Behind the saddle of a child's balance bike a short tail keeps spray from the rear tyre off the rider's seat.

Datum: the line where it touches the saddle's underside; distances run along the tangent there.

- Saddle: the underside curves upward, away from the tail, at R290. It ends 29 mm behind the datum. Two M5 screws on the datum line, 18 mm either side of the middle, pull the tail up.
- Post: 18 mm thick. Its rear edge is 45 mm ahead of the datum, and the tail is glued into a slot there, up to 90 mm ahead. The slot follows the tail's shape, but at least 5 mm of wood must remain above it; the post's top is curved to R289.
- Tyre below: 47 mm wide. Cover it for at least 50 mm behind the saddle.
- People will lift the 5 kg bike by it.
- 20,000 a year, outdoors.

A flat sheet would leave only about 4 mm of wood above the slot at the post's rear edge. Bending the tail downward at both ends, to an outer radius of 540 mm, leaves about 6. So it is laminated from birch veneers in a heated form, with a single curve, then trimmed and varnished where it is not glued.

It is 6 mm thick. Lifting the bike puts 50 N on the rear end, 94 mm behind the screws: 4.7 Nm. Less the two 5.5 mm holes, the 76 mm width keeps that to about 12 MPa.

The width also covers the 47 mm tyre with 14 mm to spare on each side. The rear end reaches about 65 mm behind the saddle. Forward, the sheet runs 87 mm from the screws, so some 40 mm of it is glued in the post. The rear corners, which legs can brush, are rounded to 25 mm, the front ones to 10.

The part in CadQuery (millimetres):

```python
"""Tail."""

from math import radians, sin
import cadquery as cq

TAIL_T = 6
TAIL_R = 540
TAIL_FRONT = 9.4
TAIL_REAR = 10.1
TAIL_W = 76
TAIL_CORNERS = (10, 25)
TAIL_SCREWS = (-18, 18)
TAIL_HOLE = 5.5


def tail_outline():
    """Seen square to where it touches the saddle."""
    front, rear = ((TAIL_R - TAIL_T) * sin(radians(a)) for a in (-TAIL_FRONT, TAIL_REAR))
    return (
        cq.Workplane("XY", origin=(0, 0, -TAIL_R))
        .center((front + rear) / 2, 0)
        .rect(rear - front, TAIL_W)
        .extrude(2 * TAIL_R)
        .edges("|Z and <X")
        .fillet(TAIL_CORNERS[0])
        .edges("|Z and >X")
        .fillet(TAIL_CORNERS[1])
    )


shell = (
    cq.Workplane("XZ", origin=(0, TAIL_W, -TAIL_R))
    .circle(TAIL_R)
    .circle(TAIL_R - TAIL_T)
    .extrude(2 * TAIL_W)
)

tail = (
    tail_outline()
    .faces(">Z")
    .workplane(origin=(0, 0, 0))
    .pushPoints([(0, y) for y in TAIL_SCREWS])
    .hole(TAIL_HOLE)
    .intersect(shell)
)

result = tail
```
